Three plugs connect the door of a transfer switch with its power unit. Their sockets, and a toggle switch that isolates the motor, need a raised support above an accessory panel, with wiring beneath. Positions (x, y) are from the panel's centre; heights are from its rear face.

- Stands on the panel at height 1.5 mm, on M4 studs at x 82 and 128, y ±123.
- Upper face at height 72 mm.
- Three snap-in sockets, 22 × 28 mm (x by y), at x 112, y 11, −36 and −83. Their barbs catch 1.5 mm behind the face. Plugs are pushed in and pulled out by hand.
- Toggle switch with an M12 bush at (117, 86), reaching 26 mm below the sheet. It is of metal and switches the motor's 480 V, so the bracket must be earthed. The panel has an earth wire.
- A box cover overlaps it up to x 88 and is held by M4 screws at (78, ±102).
- Wires arrive from the side of lower x.
- Indoors, 600 a year.

A hat section answers this with one strip of sheet and four bends. The top carries the sockets, two legs bring it to height, and the feet turn outward so their nuts stay in reach. Both ends are open, so the wiring runs straight in underneath.

The sockets fix the sheet at 1.5 mm, as their barbs catch that far behind the face. DC01 in this thickness folds at a 1.5 mm radius. The cut-outs are 22.2 × 28.2 mm, 0.1 mm clear all round, and the sockets' pitch leaves 18.8 mm of metal between them.

The bracket spans x 68 to 140. Its first 20 mm lie under the box cover and hold that cover's open edge. Two holes of 5.4 mm there take pressed-in M4 nuts, because nobody can hold a loose nut inside.

The legs stand at y ±113, which puts the foot studs 10 mm outside them, with room for a nut. The toggle's hole is 12.3 mm. Cut edges are brushed to 0.3 mm and the folded part is zinc plated, 0.008 mm a face. Powder coat is wrong here: at about 0.07 mm a face it makes the sheet 1.64 mm thick, so the sockets' barbs, at 1.5 mm, do not spring out behind it. Zinc adds 0.016 mm in all, well within the sheet's own rolling tolerance of about 0.1 mm. Powder also lies between the foot nuts and the steel, which leaves the bracket without a sure earth under a 480 V switch. Zinc conducts, so the toggle's metal bush is earthed where its nut clamps it. A toothed M4 washer under the foot nut at (128, 123), clear of the box cover, bites into the foot and earths the bracket through the panel's stud.

The part in FreeCAD (millimetres):

```python
"""Socket bracket."""

import FreeCAD as App
import Part
from FreeCAD import Vector

HEIGHT = 1727
SHEET = 1.5  # 16 gauge, bent at a radius of one thickness
EDGE_BREAK = 0.3  # brushed onto the cut edges that hands and cables meet
BOX_SCREWS = [(78, 102), (78, -102)]
STEP_LEFT, STEP_RIGHT, STEP_HALF, STEP_H, STEP_FOOT = 68, 140, 113, 72, 20
STEP_STUDS = [(x, y) for x in (82, 128) for y in (-123, 123)]  # a toothed washer under the last one's nut earths the bracket
PLUG_X, PLUG_Y, PLUG_SIZE = 112, (11, -36, -83), (22, 28)
DISCONNECT = (117, 86)


def folded(face, other, inner, outer):
    """A bent sheet between two faces, given as (y, z) points, with its inner and outer corners rounded."""
    points = [Vector(STEP_LEFT, y, z) for y, z in face + other[::-1]]
    sheet = Part.Face(Part.makePolygon(points + points[:1])).extrude(Vector(STEP_RIGHT - STEP_LEFT, 0, 0))
    middle = (STEP_LEFT + STEP_RIGHT) / 2
    for corners, radius in ((inner, SHEET), (outer, 2 * SHEET)):
        centres = [Vector(middle, y, z) for y, z in corners]
        edges = [e for e in sheet.Edges if any(e.CenterOfMass.distanceToPoint(c) < 0.001 for c in centres)]
        sheet = sheet.makeFillet(radius, edges)
    return sheet


def sheet_rim(sheet):
    """Both edges of a folded sheet's cut outline."""
    rim = []
    for edge in sheet.Edges:
        centre = edge.CenterOfMass
        at_side = min(abs(centre.x - STEP_LEFT), abs(centre.x - STEP_RIGHT)) < 0.001
        at_end = abs(abs(centre.y) - foot) < 0.001
        across = abs(edge.Length - SHEET) < 0.001
        if (at_side or at_end) and not across:
            rim.append(edge)
    return rim


brushed = True

foot = STEP_HALF + STEP_FOOT
half = STEP_HALF - SHEET
top = STEP_H - SHEET
section = [(foot, 2 * SHEET), (STEP_HALF, 2 * SHEET), (STEP_HALF, STEP_H), (-STEP_HALF, STEP_H), (-STEP_HALF, 2 * SHEET), (-foot, 2 * SHEET)]
other = [(foot, SHEET), (half, SHEET), (half, top), (-half, top), (-half, SHEET), (-foot, SHEET)]
bracket = folded(
    section,
    other,
    inner=[section[1], other[2], other[3], section[4]],
    outer=[other[1], section[2], section[3], other[4]],
)

width, height = PLUG_SIZE[0] + 0.2, PLUG_SIZE[1] + 0.2
cutters = [Part.makeBox(width, height, HEIGHT, Vector(PLUG_X - width / 2, y - height / 2, 0)) for y in PLUG_Y]
for x, y, d in [(*DISCONNECT, 12.3)] + [(*p, 5.4) for p in BOX_SCREWS] + [(*p, 5) for p in STEP_STUDS]:
    cutters.append(Part.makeCylinder(d / 2, HEIGHT, Vector(x, y, 0)))
bracket = bracket.cut(cutters)

if brushed:
    bracket = bracket.makeChamfer(EDGE_BREAK, sheet_rim(bracket))

result = bracket
Part.show(result)
```
